Please design the sheet from which a servo motor's stator core is stacked. The core is 40 mm long and must arrive at winding as one solid pack. Plan for 10,000 cores a year.

Datum: motor axis, with one slot on the x axis.
- Housing: aluminium, bore 122.0; it must grip the core.
- Rotor: 82.6 mm across, ten poles, gap field about 0.9 T peak, up to 3,000 rpm (250 Hz).
- Coils: twelve, one a tooth, each 36 turns of 0.9 mm wire. Each fills 4 mm beside its tooth between radii 44.4 and 53.7, over a 0.25 mm liner. A flat wedge closes each slot from inside.
- End insulators: one 2.06 mm peg behind each tooth, at radius 58.

The winding runs at 130 to 140 °C. Peak torque is 13.5 N m. The core must be held at a known angle while the housing goes on.

At 250 Hz the core needs thin, insulated sheet: 0.5 mm M400-50A, 80 to a core. That makes 800,000 a year, so a progressive die stamps them. Six half-sheared pegs, 2 mm across, press into the next sheet's pits and make the pack.

One tooth collects 0.9 x (2/π) x 26.4 x sin 75° = 14.6 T mm. At 11 mm wide it runs at 1.3 T. The yoke carries half of that, in 5.8 mm at the slots' corners, about 1.3 T.

The bore is 84 mm, 0.7 mm clear of the rotor. The slot mouths are 3 mm wide and pass the wire. The shoes' backs are square to the slot, which gives the wedge a flat seat and makes each shoe thickest at its root.

The rim is 122.1 mm, so that the heated housing shrinks on with 0.1 mm of interference. That grips only while the motor is cool: with both at 100 °C, the aluminium has outgrown the steel by 122 x 0.0000114 x 80 = 0.11 mm. So the rim is wetted with a retaining compound for 180 °C before the housing goes on. The peak torque shears it by only 13,500 / (61 x π x 122 x 40) = 0.014 N/mm², and such a compound holds well over 1 N/mm² when hot. Four notches, 3 mm wide and 0.8 mm deep, set the angle. The 2 mm peg holes sit behind the teeth, where the flux parts.

CAD program (CadQuery, mm):

```python
"""Stator lamination."""

from math import cos, radians, sin
import cadquery as cq

STATOR_PRESS = 0.1
SHEET_T = 0.5
SLOTS = 12
STATOR_D, STATOR_BORE, TOOTH_W, SHOE_BACK, SLOT_BOTTOM, SLOT_MOUTH, SLOT_R = 122, 84, 11, 43.7, 54.7, 3, 0.75
TOOTH_TURNS = [180 / SLOTS + k * 360 / SLOTS for k in range(SLOTS)]
PEG_AT = 58
PEG_D = 2
NOTCH_TURNS, NOTCH_W, NOTCH_DEPTH = range(45, 360, 90), 3, 0.8  # they clock the stack while the housing is shrunk on, and fill with the adhesive
LOCK_D, LOCK_H, LOCK_PRESS = 2, 0.25, 0.02  # half-sheared interlocks: the die presses each sheet's pegs into the pits of the next
STATOR_LOCK_AT = 57.8


def polar(radius, angle):
    return radius * cos(radians(angle)), radius * sin(radians(angle))


def interlocks(places):
    """The pegs on top of a sheet and the pits under them."""
    pegs = cq.Workplane("XY", origin=(0, 0, SHEET_T)).pushPoints(places).circle((LOCK_D + LOCK_PRESS) / 2).extrude(LOCK_H)
    pits = cq.Workplane("XY").pushPoints(places).circle(LOCK_D / 2).extrude(LOCK_H)
    return pegs, pits


def slot_corners():
    """The corners of half a slot that lies on the +x axis: at its bottom and under the shoe."""
    c, s = polar(1, 180 / SLOTS)
    return [(x, (x * s - TOOTH_W / 2) / c) for x in (SLOT_BOTTOM, SHOE_BACK)]


def both_halves(upper):
    return upper + [(x, -y) for x, y in reversed(upper)]


def slot_outline():
    """The shoes' backs lie square to the slot, as a seat for the wedge, so that each shoe is thickest at its root."""
    return both_halves([*slot_corners(), (SHOE_BACK, SLOT_MOUTH / 2), (STATOR_BORE / 2 - 2, SLOT_MOUTH / 2)])


STATOR_LOCKS = [polar(STATOR_LOCK_AT, a) for a in range(0, 360, 60)]
PEG_HOLES = [polar(PEG_AT, a) for a in TOOTH_TURNS]


def notch_outline():
    """A notch in the rim, on the +x axis."""
    floor, w = STATOR_D / 2 - NOTCH_DEPTH, NOTCH_W / 2
    return [(floor, -w), (floor + 2, -w), (floor + 2, w), (floor, w)]


pegs, pits = interlocks(STATOR_LOCKS)

slot = (
    cq.Workplane("XY")
    .polyline(slot_outline())
    .close()
    .extrude(SHEET_T)
    .edges("|Z")
    .filter(lambda e: abs(e.Center().y) > SLOT_MOUTH)
    .fillet(SLOT_R)
    .edges("|Z")
    .filter(lambda e: abs(e.Center().x - SHOE_BACK) < 0.01 and abs(abs(e.Center().y) - SLOT_MOUTH / 2) < 0.01)
    .fillet(0.3)
)
notch = cq.Workplane("XY").polyline(notch_outline()).close().extrude(SHEET_T)

sheet = (
    cq.Workplane("XY")
    .circle((STATOR_D + STATOR_PRESS) / 2)
    .circle(STATOR_BORE / 2)
    .pushPoints(PEG_HOLES)
    .circle(PEG_D / 2)
    .extrude(SHEET_T)
)
for k in range(SLOTS):
    sheet = sheet.cut(slot.rotate((0, 0, 0), (0, 0, 1), k * 360 / SLOTS))
for turn in NOTCH_TURNS:
    sheet = sheet.cut(notch.rotate((0, 0, 0), (0, 0, 1), turn))

result = sheet.union(pegs).cut(pits)
```
